Two identical shells, 80,000 a year in all, make up the head that joins a suction pool cleaner's two water tubes to one outlet, passing 15 mm debris at 0.3 bar suction in sunlit, chlorinated water. Taking z along the outlet's axis and x = 0 as the joint between the shells, they are fixed for good on an ASA plate at z 32 mm, over two 41 mm lips that rise 2 mm at x ±29. The outlet ends at z 127.5, where it must hold a hanging bearing cup, 47.2 mm outside and reaching down to z 109, and lock a cap of 52.5 mm bore whose two lugs, 38° long with 45° flanks, reach in to 50.9 mm across at z 113 and turn 46° to lock.

A hollow junction of this kind can't be cored in one piece, so it is split through the outlet's axis and both halves come from one mould. A tongue on one side of the ring's outer seam, 0.7 mm high before the weld and 1.2 mm after it, and a groove on the other locate them when one is turned round. ASA welds and stands sun; the wall is 2.5 mm.

An arch rises over the two lips and opens into an upright ring, whose two sides lead up to the outlet. The ring's passage is 26 mm at its narrow way, well over the 15 mm debris.

The arch alone does not clear the lips: 2 mm above the plate its inside reaches x 49.36, and the lips' top edge x 49.4. So each shell has a relief inside its foot, 41.5 mm across about x 29 and reaching up to z 34.3, which clears the lips by about 0.3 mm and leaves over 2 mm of wall.

The outlet is 52.4 mm outside and 47.4 mm inside, which leaves the cup 0.1 mm all round. The weld would squeeze a bead into that gap, so a trap 0.6 mm deep runs up the seam behind the cup. A seam moulded right on x = 0 would have nothing for the weld to melt: 0.1 mm off each half would take all the cup's play. So each shell's seam and foot are moulded with 0.5 mm of extra stock, which the weld melts away until the fixture's stops end it at x = 0 and z 32. Some of that melt comes out on the outlet's outside, where the cap has only 0.05 mm all round, so the seam has a second trap there, also 0.6 mm deep, from z 106 up; that leaves 1.2 mm of wall to weld. The bead at the outlet's top, where the cup hangs, is cut flush.

Outside, each shell has one slot for a lug to go down and a groove to turn into, past a small detent that keeps the cap from working loose. The detent stands 0.3 mm in the way of the lugs' square ends, so if its own ends were square too, the cap would stop there or shave its lugs. Each end of the detent is therefore a ramp, 0.4 mm high over 0.7 mm of its 1.9 mm length.

The part in CadQuery (millimetres):

```python
"""Head shell."""

import cadquery as cq

HEAD_WALL = 2.5
HEAD_SEAM = 32
HOOD_Z, HOOD_R, HOOD_HALF = 26, 52.5, 23.6
KNOT_Z, KNOT_R, KNOT_SECTION = 67, 31.5, (15.5, 29)
OUTLET_D, OUTLET_Z = 52.4, (98, 127.5)
LUG_Z, LUG_R, LUG_FROM, LUG_ARC, LUG_TURN, LUG_DETENT = 113, 25.45, 6, 38, 46, 0.3  # the cap's bayonet
BEARING_FLOOR = 109
FLASH_TRAP = (0.6, 1.5)
WELD_STOCK = 0.5  # on the seam and the foot, for the weld to melt away
LIP_X, RELIEF_D, RELIEF_TOP = 29, 41.5, 34.3
SWIVEL_TOP = 165


def both_sides(points):
    """The corners of an outline that is symmetric about x, from those at +y."""
    return [*points, *[(x, -y) for x, y in reversed(points) if y]]


def swept_round(points, start, arc):
    """A half section turned about z through an arc."""
    segment = cq.Workplane("XZ").polyline(points).close().revolve(arc, (0, 0), (0, 1))
    return segment.rotate((0, 0, 0), (0, 0, 1), start)


def head_knot(inset):
    """The arch over the two lips, the ring that it passes through and the outlet, inset from their outside."""
    half, reach = HOOD_HALF - inset, HOOD_R - inset
    ring = (
        cq.Workplane("XZ", origin=(0, 0, KNOT_Z))
        .moveTo(0, KNOT_R)
        .ellipse(KNOT_SECTION[1] - inset, KNOT_SECTION[0] - inset)
        .revolve(360, (0, 0), (1, 0))
    )
    arch = (
        cq.Workplane("XY", origin=(0, 0, HOOD_Z))
        .moveTo(reach - half + 1, -half)
        .threePointArc((reach, 0), (reach - half + 1, half))
        .lineTo(0, half + 1)
        .lineTo(0, -half - 1)
        .close()
        .revolve(360, (0, 0), (0, 1))
    )
    r, (low, top) = OUTLET_D / 2 - inset, OUTLET_Z
    outlet = (
        cq.Workplane("XZ")
        .polyline([(0, low - inset / 2), (r + 0.2 * (not inset), low - inset / 2), (r, top + inset), (0, top + inset)])
        .close()
        .revolve(360, (0, 0), (0, 1))
    )
    return ring.union(arch).union(outlet)


def seam_strip(side, inner, outer, low, high):
    """A strip along the ring's outer seam, on one side."""
    return (
        cq.Workplane("XY", origin=(0, 0, KNOT_Z))
        .polyline([(low, side * inner), (high, side * inner), (high, side * outer), (low, side * outer)])
        .close()
        .revolve(84, (0, 0), (1, 0))
        .rotate((0, 0, KNOT_Z), (1, 0, KNOT_Z), -42)
    )


def lug_section(play):
    """A lug of the cap, or its groove: the flanks lie at 45 degrees, so that the cap strips off its core."""
    r, rise = LUG_R - play, 1.4
    return [(r + rise, LUG_Z - 0.7 - rise - play), (r, LUG_Z - 0.7 - play), (r, LUG_Z + 0.7), (r + rise, LUG_Z + 0.7 + rise)]


def detent():
    """Keeps the cap from working loose; a ramp at each end lifts the lugs' square ends over it."""
    crest = LUG_R + LUG_DETENT
    return (
        cq.Workplane("XY")
        .polyline(both_sides([(crest - 0.45, 1), (crest, 0.25)]))
        .close()
        .extrude(SWIVEL_TOP, both=True)
        .rotate((0, 0, 0), (0, 0, 1), LUG_FROM - 2.75)
    )


def head_shell_skin():
    rim = KNOT_R + KNOT_SECTION[0]
    band = (
        cq.Workplane("XZ", origin=(0, 0, KNOT_Z))
        .polyline([(-WELD_STOCK, rim - 1.5), (1.5, rim - 1.5), (1.1, rim + 0.8), (-WELD_STOCK, rim + 0.9)])
        .close()
        .revolve(360, (0, 0), (1, 0))
    )
    # drawn as moulded: the weld melts the seam back to x = 0 and the foot to HEAD_SEAM
    moulded = cq.Workplane("XY", origin=(-WELD_STOCK, 0, HEAD_SEAM - WELD_STOCK)).box(
        100, 200, 200, centered=(False, True, False)
    )
    skin = head_knot(0).union(band).intersect(moulded)
    # a tongue on one side and a groove on the other locate two like shells for welding
    skin = skin.union(seam_strip(1, rim - 1.4, rim - 0.4, -1.2, 0))
    # the bayonet: a lug of the cap goes down the slot, and over a detent into the groove
    entry, groove = LUG_FROM - LUG_TURN - 2, lug_section(0.1)
    slot = [*groove[:2], (LUG_R - 0.1, OUTLET_Z[1] + 1), (groove[0][0], OUTLET_Z[1] + 1)]
    return (
        skin.cut(swept_round(slot, entry, LUG_ARC + 5))
        .cut(swept_round(groove, LUG_FROM - 0.5, LUG_ARC + 1))
        .cut(swept_round(groove, 0, LUG_FROM).cut(detent()))
    )


def seam_groove():
    rim = KNOT_R + KNOT_SECTION[0]
    return seam_strip(-1, rim - 1.5, rim - 0.3, -WELD_STOCK, 1.3)


def flash_traps():
    """Room for the weld's bead where the seam runs up the outlet: in its bore, behind the bearing cup, and outside, under the cap."""
    (deep, wide), bore, outside = FLASH_TRAP, OUTLET_D / 2 - HEAD_WALL, OUTLET_D / 2
    top, down = cq.Workplane("XY", origin=(0, 0, OUTLET_Z[1])), BEARING_FLOOR - 3 - OUTLET_Z[1]
    inner = both_sides([(wide + deep, bore - 0.2), (wide, bore + deep), (-1, bore + deep + 0.05)])
    traps = top.polyline(inner).close().extrude(down)
    corners = [(-1, outside - deep - 0.05), (wide, outside - deep), (wide + deep, outside + 0.2), (wide + deep, outside + 2), (-1, outside + 2)]
    for way in (1, -1):
        trap = (
            cq.Workplane("XY", origin=(0, 0, OUTLET_Z[1]))
            .polyline([(x, way * y) for x, y in corners])
            .close()
            .extrude(down)
        )
        traps = traps.union(trap)
    return traps


def foot_relief():
    """Clears the plate's lip, which the arch's inside would touch."""
    low = HEAD_SEAM - WELD_STOCK - 1
    return cq.Workplane("XY", origin=(LIP_X, 0, low)).circle(RELIEF_D / 2).extrude(RELIEF_TOP - low)


shell = head_shell_skin()
for room in (head_knot(HEAD_WALL), seam_groove(), flash_traps(), foot_relief()):
    shell = shell.cut(room)

result = shell
```
